This is the turning body of a small roller that holds up a crawler chain's upper run with 2.5 kN at up to 130 rpm; the rails are 102 mm apart inside and 216 mm over their outsides, and the beam's top lies 97 mm below the axis, where mud collects. It runs on two bushes 48 mm in outside diameter and 45 mm long, whose 62 × 5 mm flanges rest on shoulders 84 mm inboard and 64 mm outboard of the rails' middle. A 72 × 8 mm lip seal closes the inboard end round the shaft; the outboard end needs room for a 60 × 8 mm thrust plate with 8 mm screw heads, under a cap with a 72 mm spigot 9 mm long and four M8 screws on a 90 mm circle, and 180 are needed a year.

Everything here is round about one axis, so I turn the shell from thick tube of 42CrMo4 and induction harden the treads.

The treads are 110 mm in diameter, and the shell is 200 mm long, so it covers most of both rails. A 134 mm collar between the rails guides the chain. It is 90 mm wide at the top and 96 mm at its root, which leaves 3 mm to each rail. Under it 30 mm remain for mud.

The 48 mm bore opens into a 72 mm recess at each end. Inboard it is 16 mm deep, for bush flange and lip seal. Outboard it is 36 mm deep: flange, thrust plate, screw heads and cap spigot take 30 mm, and the rest is clearance. The four M8 holes have 15 mm of thread and sit in the wall between recess and tread, with 5 mm of steel inside them and 6 mm outside.

The part in build123d (millimetres):

```python
"""Carrier shell."""

import math
from build123d import *

LINK_INSIDE = 51
CARRIER_D, CARRIER_FLANGE_D, CARRIER_WIDTH = 110, 134, 200
CARRIER_BORE = 48
CARRIER_RECESS_D = 72
CARRIER_SEATS = (-84, 64)
CAP_PCD = 90
CAP_THREAD = 15


def polar(radius, degrees, about=(0, 0)):
    return about[0] + radius * math.cos(math.radians(degrees)), about[1] + radius * math.sin(math.radians(degrees))


def both_ends(half):
    """A half section from the middle outward, with its mirror image before it."""
    return [(r, -z, *corner) for r, z, *corner in half[::-1] if z] + half


CARRIER_TREAD = [(CARRIER_D / 2 - 2, CARRIER_WIDTH / 2), (CARRIER_D / 2, CARRIER_WIDTH / 2 - 2), (CARRIER_D / 2, LINK_INSIDE - 3), (CARRIER_FLANGE_D / 2, LINK_INSIDE - 6)]


def mouth(d, z, way, chamfer=1):
    """The chamfered mouth of a bore that opens at z toward way."""
    return [(d / 2 + chamfer, z), (d / 2, z - way * chamfer)]


def carrier_recess(way):
    floor = CARRIER_SEATS[way > 0]
    return [*mouth(CARRIER_RECESS_D, way * CARRIER_WIDTH / 2, way), (CARRIER_RECESS_D / 2, floor), *mouth(CARRIER_BORE, floor, way)]


def outline(corners, plane=Plane.XY):
    """A sketch through corners (u, v) or, rounded, (u, v, radius)."""
    points = [c[:2] for c in corners]
    if sum(a[0] * b[1] - b[0] * a[1] for a, b in zip(points, points[1:] + points[:1])) < 0:
        points.reverse()
    with BuildSketch() as sketch:
        Polygon(*points, align=None)
        for u, v, radius in (c for c in corners if len(c) == 3):
            fillet(sketch.vertices().sort_by_distance((u, v, 0))[0], radius)
    return plane * sketch.sketch


def half_section(corners):
    return outline(corners, Plane.XZ)


def tapped(d, pitch, thread, drilled, plane):
    """Half section of a blind tapped hole that goes down from the plane's origin."""
    core = (d - pitch) / 2
    return plane * half_section([(0, 0), (d / 2, 0), (d / 2, -thread), (core, -thread), (core, -drilled), (0, -drilled - 0.6 * core)])


def normal(plane):
    return Axis(plane.origin, plane.z_dir)


with BuildPart() as shell:
    revolve(half_section(both_ends(CARRIER_TREAD[::-1]) + carrier_recess(1) + carrier_recess(-1)[::-1]), Axis.Z)
    for k in range(4):
        hole = Plane((*polar(CAP_PCD / 2, 90 * k), CARRIER_WIDTH / 2))
        revolve(tapped(8, 1.25, CAP_THREAD, CAP_THREAD + 4, hole), normal(hole), mode=Mode.SUBTRACT)

result = shell.part
```
